This is a moving stage of a hand-wound telescopic mast, 300 a year; it travels 1150 mm and nests between similar columns set 57 mm apart front to back, and the closed mast, with 155 mm below it and 8 mm above, must pass a 2.0 m doorway. On both sides it carries 14 mm pivot spigots 48 mm from each end, each for an 8 mm thick rocker with two rollers 37.4 mm in diameter, 58 mm apart along the mast and 6 mm off the pivot toward the neighbour that they run in, and 8 mm button pegs 112 mm from each end. A rope sheave 100 mm across, skewed 18°, passes through its back 76 mm above the foot, another sits in front of the back 115 mm below the top, and their blocks and a fall brake are held by M8 screws; the next column's brake needs a rail to grip. It bends under 2.5 kN m, outdoors.

Roller tracks, nesting shape and brake rail all run lengthwise, so an extrusion gives them in one step. In 6061-T6 it weighs about a third of the same section in steel.

The back is 170 mm wide and lies in a 174 mm opening in the column behind. All tracks are 38 mm wide. The section, 200 × 99 mm with mostly 6 mm walls, has about 2.5 million mm⁴, so 2.5 kN m gives 2.5e6 × 64 / 2.5e6 = 64 MPa.

At 1580 mm long it keeps 430 mm of overlap at full travel, with 334 mm between the pivots, and the closed mast stands 1743 mm high.

The rest is routing and drilling. A notch of 82 × 142 mm lets the foot sheave through. The back lips are cut back by 8 mm for the first 100 mm above the foot, beside the rollers there. The 6 mm rib is the brake's rail and stops 175 mm short of the top, clear of the upper sheave. A 12.1 mm hole takes a shear dowel for the top block.

CAD program (CadQuery, mm):

```python
"""Middle column."""

import cadquery as cq

COLUMN_L = 1580
COLUMN_PITCH = 57
COLUMN_W = 200
COLUMN_BACK_W = 170
COLUMN_WALL, COLUMN_LIP, TRACK_W, GROOVE_X, LEDGE_X, FRONT_LIP_X = 6, 5, 38, 70, 78, 87
RIB_X, RIB_T, RIB_Y, RIB_CUT = -25, 6, 39, 175  # the rail of the fall brake, cut back under the top sheave
SHOULDER_Y = COLUMN_LIP + TRACK_W
COLUMN_DEPTH = SHOULDER_Y + COLUMN_PITCH - 1
CHANNEL_X = COLUMN_W / 2 - COLUMN_WALL
FLUTES_X = (-66, -22, 22, 66)
ROCKER_T = 8
PIVOT_HOLE = 14
LIP_CUT_X, LIP_CUT_L = GROOVE_X + ROCKER_T - 1, 100  # the back lips are cut away beside a column's own rollers
ROCKER_END = 48
BUTTON_END = 112
BUTTON_PEG = 8
UPPER_GUIDE_Y = COLUMN_PITCH + COLUMN_LIP + TRACK_W / 2
LOWER_GUIDE_Y = COLUMN_DEPTH - COLUMN_LIP - TRACK_W / 2 - COLUMN_PITCH
ROCKER_OFFSET = UPPER_GUIDE_Y - COLUMN_PITCH - LOWER_GUIDE_Y  # a rocker's eye lies in the middle of its own column's track, its rollers in the other's
TOP_SHEAVE_Z = COLUMN_L - 115
NOTCH_W, NOTCH_H, NOTCH_R = 82, 142, 7
BRAKE_SCREWS = [(x, z) for x in (-10, 10) for z in (12, 76)]
TOP_SCREWS = ((-10, -40), (-10, 40))
TOP_DOWEL_D = 12
TOP_DOWEL_Z = -66
CLEAR = {3: 3.4, 4: 4.5, 5: 5.5, 6: 6.6, 8: 9, 10: 11, 12: 13.5}
SIDES = (-1, 1)


def column_section(length):
    """The narrow back has a track on each side; the open front has two more, and takes the next column's back."""
    side, back, inner = COLUMN_W / 2, COLUMN_BACK_W / 2, GROOVE_X - COLUMN_WALL
    track = COLUMN_DEPTH - COLUMN_LIP
    half = [
        (back, 0), (back, COLUMN_LIP), (GROOVE_X, COLUMN_LIP), (GROOVE_X, SHOULDER_Y),
        (side, SHOULDER_Y), (side, COLUMN_DEPTH), (FRONT_LIP_X, COLUMN_DEPTH), (FRONT_LIP_X, track),
        (CHANNEL_X, track), (CHANNEL_X, track - TRACK_W), (LEDGE_X, track - TRACK_W),
        (LEDGE_X, SHOULDER_Y + COLUMN_WALL), (inner, SHOULDER_Y + COLUMN_WALL), (inner, COLUMN_WALL),
    ]
    rib_right, rib_left = RIB_X + RIB_T / 2, RIB_X - RIB_T / 2
    rib = [(rib_right, COLUMN_WALL), (rib_right, RIB_Y), (rib_left, RIB_Y), (rib_left, COLUMN_WALL)]
    flutes = cq.Workplane("XY").pushPoints([(x, -1) for x in FLUTES_X]).circle(4 / 2).extrude(length)
    return (
        cq.Workplane("XY")
        .polyline(half + rib + [(-x, y) for x, y in reversed(half)])
        .close()
        .extrude(length)
        .edges("|Z")
        .filter(lambda e: abs(e.Center().x) < side - 1)
        .fillet(1)
        .edges("|Z")
        .filter(lambda e: abs(e.Center().x) > side - 1)
        .fillet(2.5)
        .cut(flutes)
    )


def web_holes(d, spots):
    return cq.Workplane("XZ").pushPoints(spots).circle(d / 2).extrude(-COLUMN_WALL)


def guide_holes(wall_x, y, sense, rocker_z, button_z):
    """The pivots' holes are reamed in line."""
    across = cq.Workplane("YZ", origin=(-wall_x, 0, 0))
    pivots = across.moveTo(y + sense * ROCKER_OFFSET, rocker_z).circle(PIVOT_HOLE / 2).extrude(2 * wall_x)
    buttons = (
        cq.Workplane("YZ", origin=(-wall_x, 0, 0))
        .moveTo(y, button_z)
        .circle(BUTTON_PEG / 2)
        .extrude(2 * wall_x)
    )
    return pivots.union(buttons)


def notch(x, width, depth):
    return (
        cq.Workplane("XZ")
        .center(x, 0)
        .rect(width, 2 * depth)
        .extrude(-RIB_Y)
        .edges("|Y")
        .fillet(NOTCH_R)
    )


rib_cut = cq.Workplane("XY").box(2 * RIB_T, RIB_Y - COLUMN_WALL, RIB_CUT, centered=(True, False, False)).translate(
    (RIB_X, COLUMN_WALL, COLUMN_L - RIB_CUT)
)
screws = [(x, NOTCH_H + z) for x, z in BRAKE_SCREWS] + [(x, TOP_SHEAVE_Z + z) for x, z in TOP_SCREWS]

column = (
    column_section(COLUMN_L)
    .cut(notch(0, NOTCH_W, NOTCH_H))
    .cut(rib_cut)
    .cut(guide_holes(COLUMN_W / 2, UPPER_GUIDE_Y, -1, COLUMN_L - ROCKER_END, COLUMN_L - BUTTON_END))
    .cut(guide_holes(GROOVE_X, LOWER_GUIDE_Y, 1, ROCKER_END, BUTTON_END))
)
for s in SIDES:
    column = column.cut(notch(s * COLUMN_W / 2, COLUMN_W - 2 * LIP_CUT_X, LIP_CUT_L))

result = column.cut(web_holes(CLEAR[8], screws)).cut(
    web_holes(TOP_DOWEL_D + 0.1, [(0, TOP_SHEAVE_Z + TOP_DOWEL_Z)])
)
```
